A thin mast holds an air intake above a drone's deck, and this part is its foot. The mast is a carbon tube 8 mm across that ends 303 above the deck. The deck offers two M3 threaded inserts, 24 apart, with the mast midway between them. A bracket runs parallel to the line of the inserts, its face 7.25 from that line. On the other side the deck's flat ends 6.1 from the line, where its edge rounds down. The intake may be knocked sideways with 5 N from any direction. Outdoors, -20 to 50 °C; 20,000 a year.

The 5 N knock becomes 1.5 N m at the deck, so the foot needs a deep grip on the tube and a stiff root. Glass-filled nylon, moulded in one piece, gives both.

The tube is glued 16.5 mm deep into a tower 12.8 across. The bore tapers from 8.46 to 8.1 mm, which frees the core and leaves a gap for glue. At the tower's root 5 x 298 = 1.49 N m act on about 173 mm³: 8.6 MPa, even without its gussets.

The base is 32 x 14 mm and 4.5 thick. The nearby bracket limits its width, and on the other side the base reaches 0.9 past the deck's flat. A knock that way tips it over the flat's end and pulls on the screws with about 1,515/6.1 = 248 N together; the inserts' hold is to be tested. Four short gusset arms stand at 35° to the screw line, where they clear both the screw heads and the bracket.

The part in build123d (millimetres):

```python
"""Mast socket."""

from build123d import *

CLEAR_M3 = 3.4
MAST_D = 8
MAST_SEAT = 4.5
MAST_PITCH = 24
FOOT_H = 21


def rect(w, h, r=0, at=((0, 0),)):
    with BuildSketch() as s:
        with Locations(*at):
            RectangleRounded(w, h, r) if r else Rectangle(w, h)
    return s.sketch


def disc(d, at=((0, 0),)):
    with BuildSketch() as s:
        with Locations(*at):
            Circle(d / 2)
    return s.sketch


def prism(sketch, start, end, draft=0, on=Location()):
    """The sketch at height start, drawn to end; it narrows on the way by the draft."""
    solids = [Solid.extrude(face, (0, 0, abs(end - start))) for face in sketch.faces()]
    solids = Compound([s.draft(s.faces().filter_by(Plane.XY, reverse=True), Plane.XY, draft) for s in solids] if draft else solids)
    return on * Pos(0, 0, start) * (solids if end > start else solids.mirror(Plane.XY))


def pad(sketch, start, end, draft=0, on=Location()):
    add(prism(sketch, start, end, draft, on))


def pocket(sketch, start, end, draft=0, on=Location()):
    add(prism(sketch, start, end, draft, on), mode=Mode.SUBTRACT)


def trim(sketch, start, end, draft=0, on=Location()):
    add(prism(sketch, start, end, draft, on), mode=Mode.INTERSECT)


with BuildPart() as gussets:
    for turn in (35, -35):
        pad(rect(22, 2), MAST_SEAT, FOOT_H, 1, Rot(0, 0, turn))
    trim(disc(20), MAST_SEAT, FOOT_H, 15)
with BuildPart() as p:
    pad(rect(MAST_PITCH + 8, 14, 4), 0, MAST_SEAT, 2)
    pad(disc(12.8), MAST_SEAT, FOOT_H, 1)
    add(gussets.part)
    pocket(disc(MAST_D + 0.46), FOOT_H, MAST_SEAT, 0.6)
    pocket(disc(CLEAR_M3, [(MAST_PITCH / 2, 0), (-MAST_PITCH / 2, 0)]), 0, MAST_SEAT)

result = p.part
```
